On a robot gripper, this pin locates stamped panels by a 13 mm hole that may arrive 2.5 mm off centre, while its tip rests on a fixed pin whose nose suits a 120 degree conical seat, 5.6 mm across. Measured from the tip with the pin out, a hardened guide with a 13.00 mm hole lies from 72 to 81 mm, and a sleeve holds the pin's tail in a 12.97 mm seat whose floor is at 86 mm; an M5 screw enters 10.4 mm from behind. The pin slides back 50 mm through the guide, always on its full diameter. Panels pull sideways with 100 N where that diameter starts, overtravel pushes endways with some 600 N, and sheet edges rub it on every cycle; 1,500 a year.

Sheet edges and the guide both rub the pin, so it needs a hard skin over a tough core. It is 16MnCr5, turned from bar, case-hardened from end to end to 58 to 62 HRC, and ground. The thread is kept soft.

One diameter, 12.96 mm, serves the panel hole, the guide and the sleeve's seat, so the shank is ground plain. The length is 86 mm.

At full stroke the guide's front edge stands 22 mm from the tip. The taper is 18 mm long, which leaves 4 mm of shank in hand. At 10 degrees a side it ends at 6.6 mm and catches a hole 3.2 mm off centre.

The tip has the 120 degree dimple, with a 0.5 mm rim round it.

The side load bends the pin at the guide with 100 N x 58.5 mm, or 28 MPa with the screw hole allowed for. The M5 thread is 13 mm deep, 2.6 mm past the screw, and a 0.5 mm chamfer leads the tail into its seat.

The part in FreeCAD (millimetres):

```python
"""Pin."""

import FreeCAD as App
import Part
from FreeCAD import Vector
from math import radians, tan

SCREW_D = 5
TAP_DRILL = 4.2
PIN_THREAD = 13
DRILL_PAST, DRILL_POINT = 2.5, 140  # tap drill beyond the thread
PLATE_T = 6
PILOT_H = 3
GUIDE_L = PLATE_T + PILOT_H
PIN_D, PIN_PLAY = 13, 0.04  # for a 13 mm locating hole
PIN_OUT, TAPER_L, TAPER_ANGLE = 72, 18, 10
SHANK_D = PIN_D - PIN_PLAY
TIP_D = SHANK_D - 2 * TAPER_L * tan(radians(TAPER_ANGLE))
DIMPLE_D, DIMPLE_ANGLE = 5.6, 120  # seats on the nose of a NAAMS locating pin
DIMPLE_DEPTH = DIMPLE_D / 2 / tan(radians(DIMPLE_ANGLE / 2))
SEAT_DEPTH = 5
PIN_CHAMFER = 0.5
PIN_L = PIN_OUT + GUIDE_L + SEAT_DEPTH


def point_length(d, angle=DRILL_POINT):
    return d / 2 / tan(radians(angle / 2))


def tapped_hole(thread):
    """A blind M5 hole from z = 0 down: thread, tap drill and its point."""
    drilled = thread + DRILL_PAST
    point = point_length(TAP_DRILL)
    return Part.makeCylinder(SCREW_D / 2, thread, Vector(0, 0, -thread)).multiFuse([
        Part.makeCylinder(TAP_DRILL / 2, DRILL_PAST, Vector(0, 0, -drilled)),
        Part.makeCone(0, TAP_DRILL / 2, point, Vector(0, 0, -drilled - point)),
    ])


hole = tapped_hole(PIN_THREAD)
taper = Part.makeCone(TIP_D / 2, SHANK_D / 2, TAPER_L)
shank = Part.makeCylinder(SHANK_D / 2, PIN_L - PIN_CHAMFER - TAPER_L, Vector(0, 0, TAPER_L))
chamfer = Part.makeCone(SHANK_D / 2, SHANK_D / 2 - PIN_CHAMFER, PIN_CHAMFER,
                        Vector(0, 0, PIN_L - PIN_CHAMFER))
dimple = Part.makeCone(DIMPLE_D / 2, 0, DIMPLE_DEPTH)
pin = taper.multiFuse([shank, chamfer])
pin = pin.cut(dimple).cut(hole.translated(Vector(0, 0, PIN_L))).removeSplitter()

result = pin
Part.show(result)
```
